- One of two driven wheels on a small floor robot. It must turn with its axle in normal running and slip when the robot is blocked, at about 0.9 N of pull at the Ø18 tyre.
- Datum: the outward face of a Ø5 steel collar on the axle; z outward.
- The axle is Ø3 from z 0 to 3.1, where a fixed Ø5 steel washer faces inward.
- A curved spring washer, Ø9 outside and 3.2 inside, 1.1 high when free, 20 N/mm, goes between wheel and fixed washer. It should press with 10 N.
- Rubber tyre: z 0 to 4.5, bore Ø12.2 at the edges with an inner groove of Ø13.4 in the middle. It should be stretched by about 5%.
- A person leaning on the robot puts 50 N on this wheel.
- Light grease, household dust; 200,000 a year.

The wheel is half of a friction clutch, so its hub length sets the slip force. A hub 2.5 mm long leaves 0.6 mm for the spring, which is then 0.5 mm flatter than free: 0.5 × 20 = 10 N. With friction of 0.2 on two faces at about 2 mm radius, that gives 2 × 10 × 0.2 × 2 = 8 mN m, or 0.9 N at the tyre. Friction varies, so this needs a test.

Acetal slides evenly on steel and hardly swells in damp. The bore is 3.2 mm, free on the axle. Under 50 N it sees 50 / (3 × 2.5) = 6.7 MPa on average. The middle of the tyre, at z 2.25, lies over the bore, so the load doesn't tip the wheel. But that is only 0.25 mm from the bore's outer end, so the pressure gathers on the last 3 × 0.25 = 0.75 mm and peaks at about 2 × 50 / (3 × 0.75) = 44 MPa. Acetal yields at about 65 MPa, so the bore holds.

The rim is 12.8 mm across with a 14 mm ridge in the middle, which fills the tyre's groove and keeps it on. The spring fits inside the rim. The mould parts on the ridge, so both sides draw freely.

The model, in build123d:

```python
"""Slip wheel."""

from math import radians, tan
from build123d import *

TYRE_W = 4.5
RIM_R = 6.4
AXLE_D = 3
CLUTCH_L = 2.5
COLLAR_D = 5
RUN = 0.2
CUT = Mode.SUBTRACT


def outline(*corners):
    """A closed sketch through (x, y) or (x, y, corner radius)."""
    with BuildSketch() as sketch:
        Polygon(*[c[:2] for c in corners], align=None)
        for x, y, radius in (c for c in corners if len(c) == 3):
            fillet(sketch.vertices().sort_by_distance((x, y, 0))[0], radius)
    return sketch.sketch


def turn(*corners, arc=360, mode=Mode.ADD):
    """A profile of (radius, z) revolved about z."""
    add(revolve(outline(*corners).moved(Plane.XZ.location), Axis.Z, arc, mode=Mode.PRIVATE), mode=mode)


def post(d, z0, z1, draft=0.6, mode=Mode.ADD):
    """A round boss or hole of diameter d at z0, narrowing toward z1."""
    turn((0, z0), (d / 2, z0), (d / 2 - abs(z1 - z0) * tan(radians(draft)), z1), (0, z1), mode=mode)


def bore(d, z0, z1, lead=0.3, land=None):
    """A hole from z0 to z1 with a lead-in at z0. It is straight, or only its last land is and the rest has draft."""
    way, r = 1 if z1 > z0 else -1, d / 2
    mouth = r if land is None else r + (abs(z1 - z0) - land) * tan(radians(0.6))
    turn((0, z0), (mouth + lead, z0), (mouth, z0 + way * lead), *([(r, z1 - way * land)] if land else []), (r, z1), (0, z1), mode=CUT)


def wheel_rim():
    """The wheel's rim, inner face on z = 0: the ridge keeps the tyre on."""
    turn((RIM_R - 1.2, 0), (RIM_R, 0), (RIM_R + 0.6, TYRE_W / 2), (RIM_R, TYRE_W), (RIM_R - 1.2, TYRE_W), (RIM_R - 1.3, CLUTCH_L), (0, CLUTCH_L), (0, 1), (RIM_R - 1.3, 1))


with BuildPart() as wheel:
    wheel_rim()
    post(COLLAR_D + 0.8, 1, 0, 2)
    bore(AXLE_D + RUN, 0, CLUTCH_L, 0.15)

result = wheel.part
```
